Two places in a drive carrier need a spring about a pivot: a lever that must swing open by 55° when it is freed, and a catch that must return after turning 18°. One part for both would save a tool. In each place it sits on a 3.7 mm arbor, in a space 4.2 mm high and 5 mm across. From the axis, the lever offers a bearing point 6.5 mm out and its frame one 4.5 mm out; the catch's two are nearer. Each pair lies on the same side when at rest. The open lever needs at least 3 N·mm to hold its weight; the catch, pressed at 5.5 mm from its axis, should add no more than 3 N to a button. With two in each carrier, that is 400,000 a year.

I coil it from 0.5 mm spring-hard stainless steel 302 wire: fitted, it has 6.5 turns of 4.4 mm mean diameter. The inside is 3.9 mm, 0.2 mm over the arbor, and the coils at 0.55 mm pitch stand 4.1 mm high, which just fits.

The rate is 190,000 × 0.5⁴ / (10.8 × 4.4 × 6.5) = 38 N·mm a turn. Fitted with 100° of preload it gives 10.7 N·mm. After the lever's 55° there are 4.8 N·mm left, above the 3 that its weight needs. At the catch it rises to 12.6 N·mm over 18°, which is 2.3 N at the button.

The highest stress is 32 × 12.6 / (π × 0.5³) = 1030 MPa before the coil's curvature is counted, which spring-hard wire bears.

Two straight legs, 6.5 and 4.5 mm long, point the same way when fitted and reach the two bearing points. The coils are left-handed and wind tighter as they are loaded.

The model, in FreeCAD:

```python
"""Torsion spring. Both legs point along +y; the lower one bears on lever or catch, the upper on the frame."""

import math

import FreeCAD as App
import Part
from FreeCAD import Vector

WIRE = 0.5
COIL_R = 2.2
COILS = 6.5
COIL_PITCH = 0.55
LEG = 6.5
FIXED_LEG = 4.5

coil = Part.Wire(Part.makeHelix(COIL_PITCH, COILS * COIL_PITCH, COIL_R, 0, True).Edges)
start = Part.Circle(Vector(COIL_R, 0, 0), Vector(0, -2 * math.pi * COIL_R, COIL_PITCH), WIRE / 2)
spring = coil.makePipeShell([Part.Wire(start.toShape())], True, True)

lower_end = min(spring.Faces, key=lambda face: face.CenterOfMass.z)
upper_end = max(spring.Faces, key=lambda face: face.CenterOfMass.z)
for end, length in ((lower_end, LEG), (upper_end, FIXED_LEG)):
    leg = end.extrude(Vector(0, length, 0))
    spring = spring.fuse(leg)

result = spring
Part.show(result)
```
